A round pressure gauge sits near the right-hand front corner of a painted steel cabinet. A trim piece is wanted to frame it, fill the space behind its bezel and carry the line round the corner. Dimensions are from the gauge's axis on the panel face.

- The gauge case is 63 mm in diameter. Its 68 mm bezel has its rear shoulder 4 mm in front of the panel.
- A ring nut behind the panel pulls that shoulder back against the trim.
- The cabinet's side lies 108 mm to the right; the corner's outside radius is 12 mm.
- A USB socket below limits the trim to 55 mm under the axis.
- The surface is wiped with 70% ethanol and should resist flame.
- 600 are needed a year.

The trim has to follow a curved corner and give the bezel a flat, 4 mm thick seat. I mould it in PC-ABS V0, which gives the curve, the hole and a finished surface in one shot.

The left end is a half circle of 46 mm radius, so the piece is 92 mm high and stays clear of the USB socket. It runs right and wraps the corner, ending 12 mm behind the panel face where the cabinet's curve ends. The inside radius is 12 mm and the outside 16 mm, which keeps the wall at 4 mm round the bend.

The hole tapers from 63.7 mm at the back to 63.5 mm at the front. That clears the case and stays hidden under the 68 mm bezel. The outer edge has 1° of draft. The ring nut clamps the seat, so no screw bosses are needed. Ethanol resistance has to be tested on moulded samples.

The part in build123d (millimetres):

```python
"""Gauge surround."""

from build123d import *

HALF = 320
CORNER = 12
COLUMN_X = 212
GAUGE_D, SURROUND = 63, 4
DRAFT = 1
UP = (Align.CENTER, Align.CENTER, Align.MIN)


def surround_body():
    """About the gauge's axis, z toward the user; it wraps the cabinet's corner."""
    edge = HALF - COLUMN_X + SURROUND
    with BuildPart() as body:
        with BuildSketch(Plane.XY.offset(-CORNER)):
            SlotCenterPoint((100, 0), (0, 0), 92)
        extrude(amount=CORNER + SURROUND, taper=DRAFT)
        with BuildSketch(Plane.XZ):
            with Locations((edge - 100, SURROUND - 30)):
                RectangleRounded(200, 60, CORNER + SURROUND)
        extrude(amount=60, both=True, mode=Mode.INTERSECT)
    return body.part


with BuildPart() as surround:
    add(surround_body())
    with BuildSketch(Plane.XZ):
        with Locations((HALF - COLUMN_X - 100, -30)):
            RectangleRounded(200, 60, CORNER)
    extrude(amount=60, both=True, mode=Mode.SUBTRACT)
    Cone(GAUGE_D / 2 + 0.35, GAUGE_D / 2 + 0.25, SURROUND, align=UP, mode=Mode.SUBTRACT)

result = surround.part
```
